A cross member is wanted between the tank and the battery of a spraying drone. It ties the two side beams together and stops the tank from sliding back.

Distances are measured rearward from the rotor line:
- Tank's rear wall: 93.5 mm. Two foam pads, 62 mm either side of centre, fill the space between tank and cross member near its top edge.
- Battery's front: 103.4 mm. The battery is 191.3 mm wide and is lifted straight up past the cross member. Seated, it hangs by ears that reach from 98.5 to 104 mm either side of centre, resting level with the side beams' top edges.
- Side beams: 80 mm high, inner faces 204 mm apart. They are parallel only from 136 mm rearward; ahead of that they spread.
- Each side beam has M5 threaded inserts at 148 mm, 30 mm above and below mid-height.

The tank pushes back with 175 N in hard manoeuvres. Mass counts. Wet, dusty service; 1,000 a year.

Tank and battery leave less than 10 mm for both foam and metal, so the cross member must be a thin upright wall. The side beams are parallel only further back, so its ends have to reach rearward before they can be screwed on. One U of 3 mm sheet does both: a web from 99 to 102 mm, and two flanges running back to 160 mm along the battery's flanks. I laser-cut it from 5052-H32, which bends well at a 3 mm inside radius, and anodise it.

The flanges and the M5 button heads inside them take 5.8 mm a side, and the battery leaves 6.3.

Three 42 mm holes lighten the web. At the outer holes 38 mm of height remains, in two strips of 19 mm. The pads push on the upper one. If it takes their 87 N each alone, about 40 mm from ends that are free to turn, it is bent to about 120 MPa. 5052-H32 yields at 160 MPa or more. The full 80 mm height keeps the side beams from twisting, and brings the flanges' top edges under the battery's ears.

The web stands 1.4 mm clear of the battery. The flanges hold its ends stiffly, yet the tank's full push still bows its top edge by about 0.5 mm. With the web 1 mm further back the gap would be 0.4 mm, and the web would press on the battery. The pads are left 5.5 mm, so I am asking their designer for foam 7 mm thick, which is then squeezed by about a fifth.

CAD program (CadQuery, mm):

```python
"""Middle beam. y = 0 is the rotor line and -y is rearward; the side beams' mid-height is at z = 356."""

import cadquery as cq

FRAME_Z, FRAME_H = 356, 80
FRAME_LOW = FRAME_Z - FRAME_H / 2
RAIL_W = 20
RAIL_TAIL_X = 112
BAY_HALF = RAIL_TAIL_X - RAIL_W / 2
RAIL_SCREW_Z = 30
SHEET_T, SHEET_R = 3, 3
MID_Y, MID_END_Y, MID_SCREW_Y = -99, -160, -148  # leaves 1.4 to the battery; the tank's push bows the web by 0.5


def block(half, web, r):
    """A block from the legs' tips to the web, with its two upright edges at the web rounded."""
    return (
        cq.Workplane("XY", origin=(0, MID_END_Y, FRAME_LOW))
        .box(2 * half, web - MID_END_Y, FRAME_H, centered=(True, False, False))
        .edges("|Z and >Y")
        .fillet(r)
    )


def make_middle_beam():
    beam = block(BAY_HALF, MID_Y, SHEET_R + SHEET_T).cut(
        block(BAY_HALF - SHEET_T, MID_Y - SHEET_T, SHEET_R)
    )
    web_holes = (
        cq.Workplane("XZ", origin=(0, MID_Y + 1, FRAME_Z))
        .pushPoints([(x, 0) for x in (-56, 0, 56)])
        .circle(42 / 2)
        .extrude(SHEET_T + 2)
    )
    screw_holes = (
        cq.Workplane("YZ", origin=(-BAY_HALF, MID_SCREW_Y, FRAME_Z))
        .pushPoints([(0, RAIL_SCREW_Z), (0, -RAIL_SCREW_Z)])
        .circle(5.5 / 2)
        .extrude(2 * BAY_HALF)
    )
    return beam.cut(web_holes).cut(screw_holes)


result = make_middle_beam()
```
